- Seals the cable of a waterproof micro servo where it leaves the metal housing, and keeps it there under a 20 N pull.
- Datum: the housing's end face, on the cable's axis.
- Cable: three round cores side by side, 1 mm each.
- Opening: a notch 4.4 wide and 2.6 high through a 2.6 mm wall. It is open at the top, where a second housing part closes it.
- A seal ring of 0.5 mm cord runs along that joint and crosses the notch in an arc of radius 5.3 mm, at its middle between 0.5 and 1.1 mm behind the end face. It needs a seat 0.4 mm deep. Just inside the ring, a lip of the second housing part, 0.6 mm wide, reaches 0.35 mm down into the notch.
- Inside, a circuit board lies 2.4 mm below the axis.
- Outside, 4 mm are free.
- Mud, fresh water to 1 m, and bending of the cable.
- 10,000 a year.

A soft part can fill the notch and grip the cores at once, so the boot is pressed in nitrile rubber, with a blade in the mould for the cable's passage.

The neck is 4.6 x 2.8, squeezed by 0.1 mm on each side. The passage has three lobes of 0.9 mm that follow the cores; a plain slot would leave gaps between them. Their squeeze alone can't be relied on for 20 N, so the cores are also bonded in the passage, against pull and water. Over some 50 mm² that bond carries 0.4 MPa.

Against the pull, an inner flange 1.2 mm thick catches behind the wall by 0.8 mm at the sides and below, and still clears the board by 0.3. At the top it stays level with the neck, because the other housing part closes there. The top is lowered by 0.4 mm from just behind the end face inward, so the seal ring's seat runs on across the rubber. As the neck stands 0.1 mm above the joint before it is squeezed, the seat's floor lies only 0.3 mm below the joint, not 0.4: ring and rubber, both soft, share the missing 0.1 between them, and the lip inside the ring presses 0.05 mm into the rubber.

Alone, the inner flange could fold and slip through the notch: 20 N shears its root, 9 mm long and 1.2 mm thick, at 1.9 MPa, which is about the shear modulus of such rubber. So the neck is also bonded to the notch's bottom and sides with an elastic adhesive sealant. On their 24 mm² the pull comes to 0.8 MPa, even without the flange's help. Both bonds are still to be proved by a pull at 20 N.

Outside, a 6.2 x 3.6 flange, 1.5 mm thick, covers the notch. A further 1.5 mm tapers to 4.2 x 2.1, which eases the cable's bend.

CAD program (build123d, mm):

```python
"""Cable boot. The case's end face is at x = 0 and the lead runs along X."""

from build123d import *

LENGTH = 23
EDGE = 0.15
STAGES = [(0.2, 8, 40, 0.8), (0.2, 12, 40, 1), (0.2, 10, 42, 2), (0.3, 10, 30, 3.4)]
CENTRES = [module * (pinion + wheel) / 2 for module, pinion, wheel, _ in STAGES]
X_OUTPUT = 5.7
X_MIDDLE = X_OUTPUT - CENTRES[3]
X_MOTOR = X_MIDDLE - CENTRES[0]
REBATE_DEPTH = 0.4
REBATE_W = 0.6
X_CHAMBER = 5.4
LIP_R = 5.03
NOTCH_W, NOTCH_H, X_BOOT_SEAT = 4.4, 2.6, 8.9
BOOT_FLANGE, BOOT_FLANGE_T, BOOT_TIP, BOOT_L, BOOT_R = (6.2, 3.6), 1.5, (4.2, 2.1), 3, 0.7
BOOT_SQUEEZE, BOOT_INNER_T, BOOT_INNER_STEP = 0.1, 1.2, 0.8
CORE_D = 1
LEAD_WEB, LEAD_SQUEEZE = 0.3, 0.1


def stadium(x0, x1, radius):
    """Two half circles about x0 and x1 on the centre line, and what lies between them."""
    with BuildSketch(mode=Mode.PRIVATE) as outline:
        with Locations(((x0 + x1) / 2, 0)):
            SlotCenterToCenter(x1 - x0, 2 * radius)
    return outline.sketch


def lip_outline(extra=0):
    """The inner side of the seal ring's line, seen from above, about the housing's centre; with extra, the outer edge of the ring's seat."""
    return stadium(X_MOTOR, X_CHAMBER, LIP_R + extra)


def slab(outline, z0, z1, mode=Mode.ADD):
    """Extrudes an outline from one height to another, in the part being built."""
    return extrude(Pos(0, 0, z0) * outline, amount=z1 - z0, dir=(0, 0, 1), mode=mode)


CUT = Mode.SUBTRACT


def lead_passage():
    """Three lobes that follow the lead's cores and grip them."""
    with BuildPart() as core:
        with BuildSketch(Plane.YZ):
            with GridLocations(CORE_D, 0, 3, 1):
                Circle((CORE_D - LEAD_SQUEEZE) / 2)
            Rectangle(2 * CORE_D, LEAD_WEB)
        extrude(amount=LENGTH / 2, both=True)
    return core.part


passage = True

wall, core, rebate = LENGTH / 2 - X_BOOT_SEAT, lead_passage(), Pos(-LENGTH / 2, 0) * lip_outline(REBATE_W)
neck = NOTCH_W + 2 * BOOT_SQUEEZE, NOTCH_H + 2 * BOOT_SQUEEZE
with BuildPart() as boot:
    with BuildSketch(Plane.YZ):
        RectangleRounded(*BOOT_FLANGE, BOOT_R)
    extrude(amount=BOOT_FLANGE_T)
    fillet(boot.edges().filter_by(Plane.YZ), BOOT_R / 2)
    with BuildSketch(Plane.YZ.offset(BOOT_FLANGE_T)):
        RectangleRounded(BOOT_FLANGE[0] - BOOT_R - EDGE, BOOT_FLANGE[1] - BOOT_R - EDGE, BOOT_R)
    with BuildSketch(Plane.YZ.offset(BOOT_L)):
        RectangleRounded(*BOOT_TIP, BOOT_R)
    loft(ruled=True)
    fillet(boot.edges().group_by(Axis.X)[-1], BOOT_R / 2)
    # Neck, squeezed in the notch, and inner flange
    with BuildSketch(Plane.YZ):
        Rectangle(*neck)
    extrude(amount=-wall)
    with BuildSketch(Plane.YZ.offset(-wall)):
        with Locations((0, neck[1] / 2)):
            Rectangle(NOTCH_W + 2 * BOOT_INNER_STEP, NOTCH_H + BOOT_SQUEEZE + BOOT_INNER_STEP, align=(Align.CENTER, Align.MAX))
    extrude(amount=-BOOT_INNER_T)
    # The seam ring's rebate runs on across the boot
    slab(rebate, neck[1] / 2 - REBATE_DEPTH, neck[1] / 2, CUT)
    if passage:
        add(core, mode=CUT)

result = boot.part
```
